An operator vents a high-vacuum pump by unscrewing this closure with bare fingers; air must then enter slowly, not in a rush. It screws into a steel fitting with an M5 × 0.8 thread, 13 mm deep from the fitting's top face. The first 2 mm are bored to 5.3 mm, and a recess 7.7 mm across and 0.8 mm deep holds a 5 × 1 O-ring that the closure must press. A 0.5 mm cord ties it to the pump so that it isn't lost. The pump takes one, so 400 are made a year.

Atmosphere pushes on this seal with only a few newtons, so plastic is strong enough. Acetal turns cleanly and runs in a steel thread without grease.

The 9 mm head overlaps the 7.7 mm recess and stops on the fitting's face, which sets the O-ring's squeeze at 20%. Above it, two flats leave a grip 3 mm thick and 8 mm long for the fingers. A 1 mm hole through the grip takes the cord.

The thread is 12 mm long. A 1.5 mm bore runs up it from the end and meets a 1 mm cross hole 1.5 mm under the head. When the plug is backed off, air passes the lifted O-ring and goes through these drillings. The cross hole, not the operator's care, then limits most of the flow while the thread is still engaged.

The model, in OpenSCAD:

```openscad
// Vent plug.

$fn = 96;

EDGE = 0.5;
FRONT = 270;
PLUG_D = 9;
PLUG_H = 11;
GRIP_T = 3;
GRIP_H = 8;
EYE_Z = 5;
PLUG_THREAD = 5;
PLUG_THREAD_L = 12;
BLEED_D = 1.5;
BLEED_Z = 1.5;
HOLE_D = 1;
eps = 0.01;

// A hole straight through the plug, square to its axis.
module radial_hole(angle, z) {
    translate([0, 0, z])
        rotate([0, 0, angle])
            rotate([0, 90, 0])
                cylinder(d = HOLE_D, h = 2 * PLUG_D, center = true);
}

// What two flats take off a round piece.
module flats(across, outside) {
    for (angle = [90, 270])
        rotate(angle)
            translate([across / 2, -outside / 2])
                square(outside);
}

module plug_blank() {
    rotate_extrude()
        polygon([
            [0, -PLUG_THREAD_L],
            [PLUG_THREAD / 2 - EDGE, -PLUG_THREAD_L],
            [PLUG_THREAD / 2, -PLUG_THREAD_L + EDGE],
            [PLUG_THREAD / 2, 0],
            [PLUG_D / 2, 0],
            [PLUG_D / 2, PLUG_H - 2 * EDGE],
            [PLUG_D / 2 - 2 * EDGE, PLUG_H],
            [0, PLUG_H]
        ]);
}

module plug() {
    difference() {
        plug_blank();
        translate([0, 0, PLUG_H - GRIP_H])
            linear_extrude(GRIP_H + eps)
                flats(GRIP_T, PLUG_D + 2 * eps);
        // for the tether
        radial_hole(FRONT, EYE_Z);
        // air enters here once the plug is backed off
        translate([0, 0, -EDGE - PLUG_THREAD_L])
            cylinder(d = BLEED_D, h = PLUG_THREAD_L);
        radial_hole(0, -BLEED_Z);
    }
}

plug();
```
